This member runs lengthwise along the outer edge of a farm carrier's drive housing and carries one side of a 40 kg battery box, whose flat floor is 640 mm long. Two arms, 50 mm wide and 25 mm high, meet its inner face flush with its top, 275 mm either side of its middle; two posts, 50 mm lengthwise by 25 mm across, stand under it at 190 mm either side. The box is held by an M6 screw in line with each arm, put into this member from inside the box, and comes off for service. Allow 600 N for jolts; 600 are made a year.

The screws stand in line with the arms, so their pull passes almost straight into the arms. Even with all 600 N at mid-span, 600 N x 550 mm / 4 = 83 N m. A 50 x 25 x 1.5 tube of S235 on edge has 2,660 mm³, which gives 31 MPa. On edge, its 25 mm width also matches the posts.

It is sawn to 600 mm. That ends it flush with the outer edges of the arms and leaves the box's floor 20 mm of overhang at each end.

A 1.5 mm wall is too thin for a useful M6 thread, and a loose nut would have to be held through the tube's open end, 25 mm away, each time the box is screwed down. Two 9 mm holes in the upper wall, 275 mm from the middle, take rivet nuts instead. They go through that wall only. The nuts are set after welding and powder coating, so their threads stay clean.

The model, in CadQuery:

```python
"""Top rail, drawn along z about its middle; its upper side faces +x."""

import cadquery as cq

TUBE = (50, 25, 1.5)  # frame tube: wide, narrow, wall
WIDE, NARROW, WALL = TUBE
TOP_RAIL_L = 600
ARM_Y = (TOP_RAIL_L - WIDE) / 2
RIVET_NUT_HOLE = 9


def tube(section, length):
    """Rectangular tube along z about its middle, the wide side along x."""
    wide, narrow, wall = section
    bore = (
        cq.Workplane("XY")
        .box(wide - 2 * wall, narrow - 2 * wall, length)
        .edges("|Z")
        .fillet(wall)
    )
    return cq.Workplane("XY").box(wide, narrow, length).edges("|Z").fillet(2 * wall).cut(bore)


holes = (
    cq.Workplane("YZ")
    .pushPoints([(0, end * ARM_Y) for end in (-1, 1)])
    .circle(RIVET_NUT_HOLE / 2)
    .extrude(WIDE)
)
rail = tube(TUBE, TOP_RAIL_L).cut(holes)

result = rail
```
